- Needed: 100,000 a year of the left half of a toy biplane's upper wing. The aircraft weighs 20 g and glides at about 4 m/s.
- Datum: nose x = 0, centre plane y = 0, left is -y, belly z = 0; mm.
- The top of the leading edge meets the centre plane at x 44.5, z 49.5. The edge sweeps back 10.3° and rises 8°.
- It is glued to its mirror image in the centre plane, on a saddle that will be shaped to its underside.
- Two pegs with 1.8 mm shanks pass through the joint at x 52.4 and 77.6.
- A hook at x 100.4 and a motor clip at y -34 hold the trailing edge. Both have mouths 0.8 high, sloping down 17° to the rear.
- The fuselage is 8 wide. Its windscreen ends in a shoulder straight across at x 45.2, which the leading edge butts against.
- Both halves together must stay within 250 of span.
- It will strike walls and furniture.

Low mass and repeated knocks point to foamed polypropylene sheet. At 1 mm, a panel weighs about 0.9 g, and the 0.8 mm mouths of hook and clip squeeze it by 0.2 mm.

A flat sheet that thin would flap. Rolled hot to a 45 mm radius between two flats, it gets about 5.4 mm of camber over a 55 mm chord. That makes it more than 30 times as stiff along the span, and it gives the lift that slow flight needs. The rear flat is 26 mm long and leaves at the 17° of the clips.

The single bend runs parallel to the leading edge, so one roll forms it. The dihedral comes from the joint, because a single sheet can't be rolled both ways.

A steel-rule die cuts the outline, with the tip about 110 mm out and its corners rounded to 8 and 9 mm. Half-round notches of 3 mm clear the pegs. The leading edge is cut straight across the fuselage.

The part in build123d (millimetres):

```python
"""Upper wing left."""

from functools import cache
from math import cos, radians, sin, tan
from build123d import *

SHEET = 1
SWEEP, DIHEDRAL = 10.3, 8
ENTRY = 20  # slope of the section at the leading edge
NOSE_FLAT, CAMBER_R, CAMBER_BEND, REAR_FLAT = 1.5, 45, 37, 26  # a flat, one bend, and the flat that ends at the trailing edge
UPPER_ROOT = (44.5, 0, 49.5)
UPPER_TIP = (106.5, 111, 8, 9)  # half span at leading and trailing edge, and the two corner radii
SEAM = 0.02  # each wing is two panels glued edge to edge, as one sheet can't be rolled to both camber and dihedral
PEG_NOTCH = 3
WIDTH = 8
GLUE = 0.05
PEG_X = (52.4, 77.6)
SPANWISE = Vector(tan(radians(SWEEP)), 1, tan(radians(DIHEDRAL))).normalized()
CHORDWISE = (Vector(1, 0, 0) - SPANWISE * SPANWISE.X).normalized()
SECTION = Plane(origin=(0, 0, 0), x_dir=CHORDWISE, z_dir=-SPANWISE)
EXIT = CAMBER_BEND - ENTRY
BLUNT = WIDTH / 2 * tan(radians(SWEEP))  # the upper leading edge runs straight across the fuselage


def heading(slope):
    return Vector(cos(radians(slope)), sin(radians(slope)))


def camber_points(depth=0.0):
    """The section, depth below the upper face: leading edge, start, middle and end of the bend, trailing edge."""
    nose = heading(ENTRY - 90) * depth
    centre = heading(ENTRY) * NOSE_FLAT + heading(ENTRY - 90) * CAMBER_R
    bend = [centre + heading(ENTRY + 90 - CAMBER_BEND * part) * (CAMBER_R - depth) for part in (0, 0.5, 1)]
    return [nose, *bend, bend[-1] + heading(-EXIT) * REAR_FLAT]


def wing_points(root, depth, y=0.0):
    """The same points as (x, z), where the plane at y cuts a right panel."""
    points = [SECTION.from_local_coords(p) for p in camber_points(depth)]
    points = [Vector(root) + p + SPANWISE * ((y - p.Y) / SPANWISE.Y) for p in points]
    return [Vector(p.X, p.Z) for p in points]


def camber_line(p):
    """Flat, arc and flat through the five points of a section."""
    with BuildLine(mode=Mode.PRIVATE) as line:
        Line(p[0], p[1])
        ThreePointArc(p[1], p[2], p[3])
        Line(p[3], p[4])
    return line.edges()


def planform(front, rear, sweep, tip, start=0.0):
    """A right half plan with a raked, round-cornered tip; its edges pass front and rear at y = start."""
    lean = tan(radians(sweep))
    with BuildSketch(mode=Mode.PRIVATE) as plan:
        Polygon((front, start), (rear, start), (rear + (tip[1] - start) * lean, tip[1]), (front + (tip[0] - start) * lean, tip[0]), align=None)
        lead, trail = plan.vertices().sort_by(Axis.Y)[-2:]
        fillet(lead, tip[2])
        fillet(plan.vertices().sort_by_distance(trail)[0], tip[3])
    return plan.sketch


@cache
def panel_face(tip, front, notches=()):
    """The upper face of a right panel, with its origin at the root of the leading edge, which is cut back to front across the fuselage."""
    chord = wing_points((0, 0, 0), 0)[-1].X
    with BuildPart(mode=Mode.PRIVATE) as cutter:
        with BuildSketch():
            add(planform(-0.01, chord + 0.01, SWEEP, tip, SEAM))
            Rectangle(2 * front, WIDTH + 2 * GLUE, mode=Mode.SUBTRACT)
            for x in notches:
                with Locations((x, 0)):
                    Circle(PEG_NOTCH / 2, mode=Mode.SUBTRACT)
        extrude(amount=40, both=True)
    lines = [Pos(-SPANWISE * 20) * (SECTION * edge) for edge in camber_line(camber_points())]
    return Shell([f for edge in lines for f in (Face.extrude(edge, SPANWISE * 160) & cutter.part).faces()])


UPPER_NOTCHES = tuple(x - UPPER_ROOT[0] for x in PEG_X)
tip = UPPER_TIP
front = BLUNT
notches = UPPER_NOTCHES
left = True

face = panel_face(tip, front, notches)
with BuildPart() as part:
    add(Solid.thicken(face, -SHEET if face.faces()[0].normal_at().Z > 0 else SHEET))
    if left:
        mirror(about=Plane.XZ, mode=Mode.REPLACE)

result = part.part
```
